This post holds the right end of a press tester's beam; 150 a year. Zero is the foot's inner front corner: x outward, y rearward, z up.

- Base side, at x 0: M6 at y 14 and 75, 4 mm dowels at y 83, all at z 15 and 97. The dowels here and at the beam stand out 4 mm.
- Beam, at x 0: M6 at y 75, z 372, 394, 454; 4 mm dowels at y 85, z 369 and 457. Its top is at z 462.
- Motor in the beam, 60 mm square, axis y 32, z 413: it backs 13 mm into the post. Its M4 screws, 49.5 mm apart in a square, leave outward.
- Cables enter at x 0: 40 × 32 mm at y 66, z 56, and 40 × 20 mm, plus a 1 mm edge strip, at y 32, z 446.
- Front cover: M3 at x 18, z 398 and 428.
- Top cap: M3 at x 24, y 4 and 86.

Worst load: 460 N up, 122 mm ahead of the front face. Stay within x 35 and y 95.

Cables must run up inside and the section never changes, so this is a hollow 6063 extrusion, 28 × 90 mm, sawn to 463 mm and then milled. The load is mostly bending: 460 N at 167 mm from the post's middle is 77 N·m. With a second moment near 900,000 mm⁴ that is only 4 MPa, and under 10 where the motor's notch cuts the section. Stiffness matters more. Over the 316 mm from the base's upper screws to the beam's middle the post tilts about 0.4 mrad.

The inner wall is 6 mm, because the M6 heads bear on it from inside. They go in through 11 mm holes in the 4 mm outer wall. The front wall is 5 mm for the cover's M3 threads.

A notch 63 mm high and 14.5 mm deep, open to the front, takes the motor as it backs out. Four 7.5 mm holes behind it let its screws through, so the motor is changed with the post standing. The sawn foot and the outer holes are chamfered 0.3 mm for the hand.

The model, in CadQuery:

```python
"""Right column."""

import math
import cadquery as cq

BOTH = (-1, 1)
PITCH = {3: 0.5, 4: 0.7, 5: 0.8, 6: 1, 8: 1.25}
CORE = {3: 2.5, 4: 3.3, 5: 4.2, 6: 5, 8: 6.8}
CLEAR = {3: 3.4, 4: 4.5, 5: 5.5, 6: 6.6, 8: 9}
HEAD_ROOM = {3: 6, 4: 7.5, 5: 9.5, 6: 11}
DOWEL_SLIP = 4.02
DOWEL_OUT = 4
LEAD_IN = 0.5
BURR_BREAK = 0.3
FOOT_H = 26
BASE_W = 554
SIDE_RIB_ZS = (15, 97)
WAY_Y, WAY_Z, WAY, WAY_R = 566, 56, (40, 32), 6  # cable window from the base into each column
AXIS_H = 33
MOTOR_PCD = 70
MOTOR_HOLE = MOTOR_PCD / 2 * math.cos(math.pi / 4)
WINDOW_R = 4.5
COLUMN_W, COLUMN_D, COLUMN_Y, COLUMN_TOP = 28, 90, 500, 489
COLUMN_L = COLUMN_TOP - FOOT_H
COLUMN_RECESS, COLUMN_LINE, COLUMN_CAP_SCREW = (20, 68, 1), 21, 4
COLUMN_IN, COLUMN_OUT, COLUMN_FRONT, COLUMN_BOSS, COLUMN_SCREW_YS, COLUMN_DOWEL_Y = 6, 4, 5, 7, (14, 75), 83
RIGHT_WAY = (32, 472, 40, 20)
COLUMN_NOTCH = 63, 14.5  # width and depth of the notch that the X motor is drawn back into, behind the X cover
BEAM_Z = 439
BEAM_SEAT = 565
BEAM_PORT_Y = 10
BEAM_PORT_ZS = (-41, -19, 41)
BEAM_DOWEL = 20, 44  # two at each end take the test force's twist
BUSH_WALL = 1
X_COVER_SCREW = (295, 15)
GROOVE = (1, 0.4)


def window(y, z, size, radius, depth):
    return cq.Workplane("YZ", origin=(0, y, z)).rect(*size).extrude(depth).edges("|X").fillet(radius)


def bush_seat(y, z, size, radius, depth):
    """A window that is left this size by its rubber bush."""
    return window(y, z, [v + 2 * BUSH_WALL for v in size], radius + BUSH_WALL, depth)


COLUMN_SCREWS = [(y, z) for y in COLUMN_SCREW_YS for z in SIDE_RIB_ZS]
COLUMN_DOWELS = [(COLUMN_DOWEL_Y, z) for z in SIDE_RIB_ZS]
BEAM_SCREWS = [(BEAM_SEAT + BEAM_PORT_Y - COLUMN_Y, BEAM_Z - FOOT_H + z) for z in BEAM_PORT_ZS]
BEAM_DOWELS = [(BEAM_SEAT - COLUMN_Y + BEAM_DOWEL[0], BEAM_Z - FOOT_H + s * BEAM_DOWEL[1]) for s in BOTH]
X_MOTOR_AT = BEAM_SEAT - AXIS_H - COLUMN_Y, BEAM_Z - FOOT_H
COLUMN_CAP_SCREWS = [(COLUMN_W - COLUMN_CAP_SCREW, y) for y in (COLUMN_CAP_SCREW, COLUMN_D - COLUMN_CAP_SCREW)]

# the profile
near, far, deep = COLUMN_RECESS
x0, x1, y0, y1, boss = COLUMN_IN, COLUMN_W - COLUMN_OUT, COLUMN_FRONT, COLUMN_D - COLUMN_OUT, COLUMN_BOSS
outside = [(0, 0), (COLUMN_W, 0), (COLUMN_W, COLUMN_D), (0, COLUMN_D), (0, far), (deep, far - deep), (deep, near + deep), (0, near)]
inside = [(x0, y0), (COLUMN_W - boss, y0), (COLUMN_W - boss, boss), (x1, boss), (x1, COLUMN_D - boss), (COLUMN_W - boss, COLUMN_D - boss), (COLUMN_W - boss, y1), (x0, y1)]
cavity = cq.Workplane("XY").polyline(inside).close().extrude(COLUMN_L).edges("|Z").fillet(0.8)
groove = cq.Workplane("XY").center(COLUMN_LINE, GROOVE[1] / 2).rect(*GROOVE).extrude(COLUMN_L)
post = (
    cq.Workplane("XY").polyline(outside).close().extrude(COLUMN_L)
    .edges("|Z").fillet(1)
    .cut(cavity)
    .cut(groove)
    .faces("<Z").edges().chamfer(BURR_BREAK)
)

# planes that the holes start from
inner = cq.Workplane("ZY")  # its points are (z, y)
outer = cq.Workplane("YZ", origin=(COLUMN_W, 0, 0))
front = cq.Workplane("XZ")
top = cq.Workplane("XY", origin=(0, 0, COLUMN_L))

# screws and dowels to the base and the beam
screws = COLUMN_SCREWS + BEAM_SCREWS
post = (
    post.copyWorkplane(inner).pushPoints([(z, y) for y, z in screws])
    .hole(CLEAR[6], COLUMN_IN)
    .copyWorkplane(outer).pushPoints(screws)
    .cskHole(HEAD_ROOM[6], HEAD_ROOM[6] + 2 * BURR_BREAK, 90, COLUMN_OUT)
    .copyWorkplane(inner).pushPoints([(z, y) for y, z in BEAM_DOWELS])
    .cskHole(DOWEL_SLIP, DOWEL_SLIP + 2 * LEAD_IN, 90, DOWEL_OUT + 1)
    .copyWorkplane(inner).pushPoints([(z, y) for y, z in COLUMN_DOWELS])
    .cskHole(DOWEL_SLIP, DOWEL_SLIP + 2 * LEAD_IN, 90, COLUMN_IN)
)

# cable windows
post = post.cut(window(WAY_Y - COLUMN_Y, WAY_Z, WAY, WAY_R, COLUMN_IN + 1))
post = post.cut(bush_seat(RIGHT_WAY[0], RIGHT_WAY[1] - FOOT_H, RIGHT_WAY[2:], WINDOW_R, COLUMN_IN + 1))

# cover and cap screws; blind tapped holes are drilled two pitches deeper than their thread
post = (
    post.copyWorkplane(front)
    .pushPoints([(X_COVER_SCREW[0] - BASE_W / 2, BEAM_Z - FOOT_H + s * X_COVER_SCREW[1]) for s in BOTH])
    .hole(3, COLUMN_FRONT)
    .copyWorkplane(top).pushPoints(COLUMN_CAP_SCREWS)
    .hole(CORE[3], 8 + 2 * PITCH[3])
    .copyWorkplane(top).pushPoints(COLUMN_CAP_SCREWS)
    .hole(3, 8)
)

(y, z), (width, depth) = X_MOTOR_AT, COLUMN_NOTCH
post = post.cut(window(y - 4, z, (width + 8, width), 4.5, depth))
post = (
    post.copyWorkplane(cq.Workplane("YZ", origin=(COLUMN_W, y, z)))
    .rarray(2 * MOTOR_HOLE, 2 * MOTOR_HOLE, 2, 2)
    .cskHole(HEAD_ROOM[4], HEAD_ROOM[4] + 2 * BURR_BREAK, 90, COLUMN_W - depth)  # the X motor's screws come out here
)

result = post
```
